Wheel of the second compound gear in a servo. It turns on a pin that rises from a fixed boss, Ø3.8 mm. Heights are from the boss's top.

- Driven 4:1 by a 12-tooth steel pinion, module 0.3, shift +0.4, axis 9.0 mm away, teeth from -3.2 to -1.3.
- Carries a steel pinion with a stub of 3.03 mm, lying between 0.05 and 2.1. The joint passes 85 mN m at stall.
- The boss stands on a fixed round hood, Ø7.1 mm, its centre 0.3 mm off the pin's axis and its top at -1.75. The wheel must turn round it.
- Above -1.0, another gear of Ø6.4 mm runs on the driving pinion's axis.
- Below, a flat wheel ends at -3.2.
- Greased; about 830 rpm; 100,000 a year.

The driving teeth lie lower than the joint with the pinion, and a fixed hood stands between, so the wheel has to be a cup. Its toothed rim hangs low round the hood, and its floor sits above the boss.

The 48 teeth of module 0.3 are shifted in by 0.4 to match the pinion, which makes the rim 14.76 mm across. The load is about 12 N, and 1.5 mm of face in brass carries it easily. The rim ends at -1.4, under the Ø6.4 gear; above it the cup is only 10.2 mm across and passes that gear with 0.7 mm to spare.

Inside, the cup is 8.2 mm wide and 3 mm deep. The hood's far side stands 3.85 mm from the axis, which leaves 0.25.

The floor is 2 mm thick, to give the 3.00 mm bore enough length to grip the stub at 0.03 interference. Brass bar is turned from both sides, reamed and hobbed.

The model, in FreeCAD:

```python
"""Second wheel. Its toothed rim stands on z = 0, which is 5 below the boss's top."""

import math
import FreeCAD as App
import Part
from FreeCAD import Vector

edge_break = 0.15
stages = [(0.3, 10, 52), (0.3, 12, 48), (0.4, 10, 35), (0.5, 10, 33)]
shift, thinning, pressure_angle = 0.4, 0.015, 20  # pinions are shifted out and wheels in; each mesh has twice the thinning as backlash
wheels = {1: dict(z=25.95, face=1.2, web=1.2, bore=3, tight=0.02), 2: dict(z=27.45, face=1.5, web=2, bore=3, tight=0.03), 3: dict(z=33.8, face=2.2, web=2.2, bore=4, tight=0.04)}
cup_d, cup_wall, cup_depth = 8.2, 1, 3


def tip_d(module, teeth, profile_shift):
    return module * (teeth + 2 + 2 * profile_shift)


def teeth_outline(module, teeth, profile_shift, z=0):
    """Involute spur teeth at height z, the first on +x."""
    alpha, pitch_r = math.radians(pressure_angle), module * teeth / 2
    base_r, tip_r = pitch_r * math.cos(alpha), tip_d(module, teeth, profile_shift) / 2
    root_r = tip_r - 2.25 * module
    start_r = max(base_r, root_r)

    def polar(r, turn):
        return Vector(r * math.cos(turn), r * math.sin(turn), z)

    def flank(tooth, side, r):
        roll = math.acos(min(base_r / r, 1))
        half = (math.pi / 2 + 2 * profile_shift * math.tan(alpha) - thinning / module) / teeth + math.tan(alpha) - alpha - math.tan(roll) + roll
        return polar(r, 2 * math.pi * tooth / teeth + side * half)

    mid_r = (start_r + tip_r) / 2
    curves = []
    for k in range(teeth):
        middle = 2 * math.pi * k / teeth
        if start_r > root_r:
            curves.append(Part.LineSegment(flank(k, -1, root_r), flank(k, -1, start_r)))
        curves.append(Part.Arc(*(flank(k, -1, r) for r in (start_r, mid_r, tip_r))))
        curves.append(Part.Arc(flank(k, -1, tip_r), polar(tip_r, middle), flank(k, 1, tip_r)))
        curves.append(Part.Arc(*(flank(k, 1, r) for r in (tip_r, mid_r, start_r))))
        if start_r > root_r:
            curves.append(Part.LineSegment(flank(k, 1, start_r), flank(k, 1, root_r)))
        curves.append(Part.Arc(flank(k, 1, root_r), polar(root_r, middle + math.pi / teeth), flank(k + 1, -1, root_r)))
    return Part.Face(Part.Wire([c.toShape() for c in curves]))


def bore_tool(d, z0, z1):
    """A through bore with a lead-in at both ends."""
    bottom = Part.makeCone(d / 2 + edge_break, d / 2, edge_break, Vector(0, 0, z0))
    middle = Part.makeCylinder(d / 2, z1 - z0 - 2 * edge_break, Vector(0, 0, z0 + edge_break))
    top = Part.makeCone(d / 2, d / 2 + edge_break, edge_break, Vector(0, 0, z1 - edge_break))
    return middle.multiFuse([bottom, top])


number = 2

(module, _, teeth), size = stages[number - 1], wheels[number]
web_z = cup_depth if number == 2 else 0
wheel = teeth_outline(module, teeth, -shift).extrude(Vector(0, 0, size["face"]))
if web_z:
    wheel = wheel.fuse(Part.makeCylinder(cup_d / 2 + cup_wall, web_z + size["web"]))
    wheel = wheel.cut(Part.makeCylinder(cup_d / 2, web_z))
wheel = wheel.cut(bore_tool(size["bore"], web_z, web_z + size["web"]))

result = wheel.removeSplitter()
Part.show(result)
```
